Hollow motor shaft for a robot joint, 2,020 rpm, 4.4 N m at peak. Datum: its front end.

In order along it:
- ball bearing, 30 bore, z 0 to 7
- gear cam, 32 bore, pressed on, z 8.1 to 21.8
- seal lip for 35 mm, near z 48, holding grease
- rotor, 33 bore, bonded, z 59.3 to 90.3
- ball bearing, 30 bore, z 97.3 to 104.3, which locates the shaft; a 0.5 spacer follows
- two 30 × 1.5 circlips, starting at z 104.8 and 112.8, holding a brake stack pressed apart with 900 N
- two friction washers in that stack, at z 109.2 and 112, which the shaft must drive; their holes are 30.1 round and 28.1 across two flats
- encoder hub, 27 bore, z 115.3 to 117.7

A 21.9 mm tube, which turns slowly with the joint's output, runs inside the full length and mustn't be touched. Quantity: 6,000 a year.

The slow tube inside decides the bore: 24 mm leaves 1.05 mm all round. Torque hardly matters, since 4.4 N m would give about 2 MPa even at the flats.

The outside rises from both ends to a 35 mm land in the middle, so each part slides over smaller seats to its own shoulder. From the front that is 30 and 32 mm, from the rear 27, 30 and 33. The land is also the seal's track. A rubber lip with grease and dirt wears soft steel, so I choose 42CrMo4, harden the track and grind it with the bearing seats.

Two flats, 28 mm across, run from z 108.3 to the encoder hub's seat and drive the friction washers. The circlip grooves are 28.6 mm in diameter and leave 2.3 mm of wall, or 2 mm where the flats cross the rear one. They are 0.1 mm wider than the clips, on the inner side, because the spring presses both clips outward. The thinnest wall is 1.5 mm, under the encoder hub, which carries no load.

The model, in FreeCAD:

```python
"""Large motor shaft. Its front end, the brief's datum, lies at z 6.2 here, so all heights are 6.2 more than in the brief."""

import math
import FreeCAD as App
import Part
from FreeCAD import Vector

BEARING_W = 7
GREASE_PLATE = 2.5
BULKHEAD = 8
CORD_SET = 0.8
PRESS = 0.04
BEARING_PRESS = 0.01
BOND = 0.06
SHIELD_Z = 1
SHIM = 0.3
WAVE = 2.6
FRICTION_T = 0.8
STAR_T = 2
FLATS_Z = 3
DISC_Z = 10
SHAFT_END = 12.4
STAR_Z = SHIELD_Z + SHIM + WAVE + FRICTION_T

gear_z, gear_len, spline_w = 14, 42, 14
stack, turns = 29, 7
shaft, shaft_bore, clip, clip_groove = 30, 24, 1.5, 28.6
flats, disc_seat = 28, 27

seat = gear_z + gear_len  # the shoulder that the gear is screwed to
race_z = gear_z + spline_w
stack_z = seat + GREASE_PLATE + 1 + turns
ceiling = stack_z + stack + turns + 1
deck = ceiling + BULKHEAD
front_bearing = gear_z - CORD_SET - BEARING_W
cam_seat, rotor_seat, seal_land = shaft + 2, shaft + 3, shaft + 5


def broken(profile):
    """A profile of (r, z) corners; a third number chamfers that corner."""
    points = []
    for before, corner, after in zip(profile[-1:] + profile[:-1], profile, profile[1:] + profile[:1]):
        if len(corner) == 2:
            points.append(corner)
            continue
        for other in (before, after):
            share = corner[2] / math.dist(corner[:2], other[:2])
            points.append((corner[0] + (other[0] - corner[0]) * share, corner[1] + (other[1] - corner[1]) * share))
    return points


def half_section(profile):
    points = [Vector(r, 0, z) for r, z in broken(profile)]
    return Part.Face(Part.makePolygon(points + points[:1]))


def make_ring(inner, outer, height):
    return Part.makeCylinder(outer / 2, height).cut(Part.makeCylinder(inner / 2, height))


def clip_heights():
    return deck + SHIELD_Z - clip, deck + STAR_Z + STAR_T + FRICTION_T


def motor_shaft_profile():
    journal, cam, land, rotor = (shaft + BEARING_PRESS) / 2, (cam_seat + PRESS) / 2, seal_land / 2, (rotor_seat - BOND) / 2
    front, end = front_bearing + BEARING_W, deck + SHAFT_END
    return [(shaft_bore / 2, front_bearing), (journal, front_bearing, 0.5), (journal, front), (cam, front, 0.3), (cam, race_z), (land, race_z, 0.8),
            (land, stack_z - 1), (rotor, stack_z - 1), (rotor, ceiling, 0.4), (journal, ceiling), (journal, deck + DISC_Z, 0.3),
            (disc_seat / 2, deck + DISC_Z), (disc_seat / 2, end, 0.3), (shaft_bore / 2, end)]


def clip_grooves():
    """From and to of both circlip grooves, DIN 471; the wave washer presses the clips to the outer flanks, which bear 12 MPa of shear at most."""
    lower, upper = clip_heights()
    return (lower, lower + clip + 0.1), (upper - 0.1, upper + clip)


result = half_section(motor_shaft_profile()).revolve(Vector(0, 0, 0), Vector(0, 0, 1), 360)
for start, end in clip_grooves():
    groove = make_ring(clip_groove, shaft + 2, end - start)
    result = result.cut(groove.translated(Vector(0, 0, start)))
for x in (flats / 2, -flats / 2 - 3):  # two flats drive the friction washers
    result = result.cut(Part.makeBox(3, shaft, SHAFT_END, Vector(x, -shaft / 2, deck + FLATS_Z)))

Part.show(result)
```
